Please design the post that holds up the cover of a drone's electronics bay. Take the deck's top face as datum, with the post's axis as z.

The deck is 2.5 mm thick and has a 4.5 mm hole on the axis. The cover's roof is 2 mm thick, its underside is at z = 66 mm, and it has a 4.5 mm hole on the same axis. The cover is taken off often, from above; the deck is reached from below only during assembly. A battery tray ends 10.5 mm from the axis.

Cover and antenna together press on each post with about 10 N in a hard landing. The bay is dry. A drone has four posts, so we need 200 a year.

At 10 N strength is no issue; the post only has to keep a 66 mm distance and hold a screw at each end. I turn it from 8 mm 6061 bar. That leaves 6.5 mm to the battery tray and about 2 mm of wall around an M4 thread, which suits the 4.5 mm holes in deck and cover.

Both ends are the same, so it can't be fitted upside down: 10 mm of thread in a 13 mm drilled hole. An M4 x 10 screw then engages 7.5 mm through the deck and 8 mm through the cover, and never reaches the end of the thread. The middle stays solid. A 0.3 mm chamfer takes the burr off each end, so the post stands square on the deck.

The post is round and nothing in its shape keeps it from turning: undoing the cover's screw could unscrew it from the deck's, which can't be reached by then. So the deck's screw goes in with medium-strength threadlocker, which gets a day to cure before the cover is fitted, and the cover's goes in dry.

The model, in OpenSCAD:

```openscad
// Cover post.

$fn = 96;

PITCH = 0.7;  // M4
DRILL_POINT = 140;
PILLAR_D = 8;
PILLAR_THREAD = 10;
PILLAR_DRILL = 13;
PILLAR_CHAMFER = 0.3;
COVER_H = 68;
COVER_WALL = 2;
eps = 0.01;

length = COVER_H - COVER_WALL;

function point_of(d) = d / 2 / tan(DRILL_POINT / 2);

module pillar(d, h, c) {
    hull() {
        cylinder(d = d - 2 * c, h = h);
        translate([0, 0, c])
            cylinder(d = d, h = h - 2 * c);
    }
}

// A blind hole with the drill's point, going up from z = 0.
module tapped(d, thread, drill) {
    core = d - PITCH;
    rotate_extrude()
        polygon([
            [0, -eps],
            [d / 2, -eps],
            [d / 2, thread],
            [core / 2, thread],
            [core / 2, drill],
            [0, drill + point_of(core)]
        ]);
}

difference() {
    pillar(PILLAR_D, length, PILLAR_CHAMFER);

    // deck's screw, with medium-strength threadlocker
    tapped(4, PILLAR_THREAD, PILLAR_DRILL);

    // cover's screw, dry
    translate([0, 0, length])
        mirror([0, 0, 1])
            tapped(4, PILLAR_THREAD, PILLAR_DRILL);
}
```
